The sliding table of a rice machine has a plastic top on a folded metal pan. Its front edge is what users grip and knock, and where crumbs would creep under the top. A trim piece must protect it.

With y running back and z up from the bench:

- The pan's front face is at y = -5, from z = 102 to 115, and 200 mm wide. It has M3 threads at z = 108, in the middle and 90 mm to each side.
- The plastic top begins at y = -2 and is 242 mm wide; its upper face is at z = 120.
- Seaweed sheets lie from y = 76 back.
- Users draw the table out with about 50 N.
- Nothing may catch a sleeve or cloth.
- Wiped and washed daily, with vinegar and salt about.

300 pieces a year.

The trim is an angle of stainless 304, laser-cut and folded once. One leg covers the pan's front, down to z = 101.5. The other reaches back to y = 5, so it overlaps the plastic top by 7 mm, 0.2 mm above it. The top isn't clamped and can expand.

The 2.5 mm thickness comes from the screws. A flush M3 countersink is about 1.7 mm deep, and this leaves 0.8 mm of straight hole below it. Flush heads and the bend's outside radius leave the front smooth. The upper leg's rear edge stands 2.7 mm above the top and must be deburred, or a cloth will catch there. The lower corners are rounded by 3 mm to spare sleeves. The upper leg's two rear corners are rounded by 3 mm too; left square, they would catch a cloth or scratch a hand.

Three screws spread over 180 mm share the 50 N pull, which is slight for M3. The strip is 240 mm long and stays far from the seaweed. The plastic top is 242 mm wide, so a strip only as long as the pan's front, 200 mm, would leave 21 mm of the top's front edge bare at each end, open to knocks and crumbs. The last 1 mm at each end stays free, so that the strip clears the guides in which the table runs. Its ends stand 20 mm past the pan's front, and the fold keeps them stiff.

The model, in CadQuery:

```python
"""Table strip."""

import cadquery as cq


def grid(us, vs):
    return [(u, v) for u in us for v in vs]


PLATE = 2.5
CLEAR = {3: 3.4, 4: 4.5, 5: 5.5, 6: 6.6}
PAN_Z = 115
PAN_Y = (-5, 425)
TOP_T = 5
TABLE_Z = PAN_Z + TOP_T
STRIP_SCREWS = grid((-90, 0, 90), (108,))


def countersink(part, plane, points, m):
    """Holes for ISO 10642 screws whose heads are flush with the plane; they run against its normal."""
    return part.copyWorkplane(plane).pushPoints(points).cskHole(CLEAR[m], 2 * 1.12 * m, 90)


face, top = PAN_Y[0] - PLATE, TABLE_Z + 0.2 + PLATE
strip = (
    cq.Workplane("YZ", origin=(-120, 0, 0))
    .moveTo(5, top)
    .lineTo(face + 2 * PLATE, top)
    .tangentArcPoint((-2 * PLATE, -2 * PLATE))
    .lineTo(face, 101.5)
    .lineTo(face + PLATE, 101.5)
    .lineTo(face + PLATE, top - 2 * PLATE)
    .tangentArcPoint((PLATE, PLATE))
    .lineTo(5, top - PLATE)
    .close()
    .extrude(240)
)
strip = strip.edges("|Y").edges("<Z").fillet(3)
strip = strip.edges("|Z").edges(">Y").fillet(3)  # rounds the rear corners, where cloths wipe
strip = countersink(strip, cq.Workplane("XZ", origin=(0, face, 0)), STRIP_SCREWS, 3)

result = strip
```
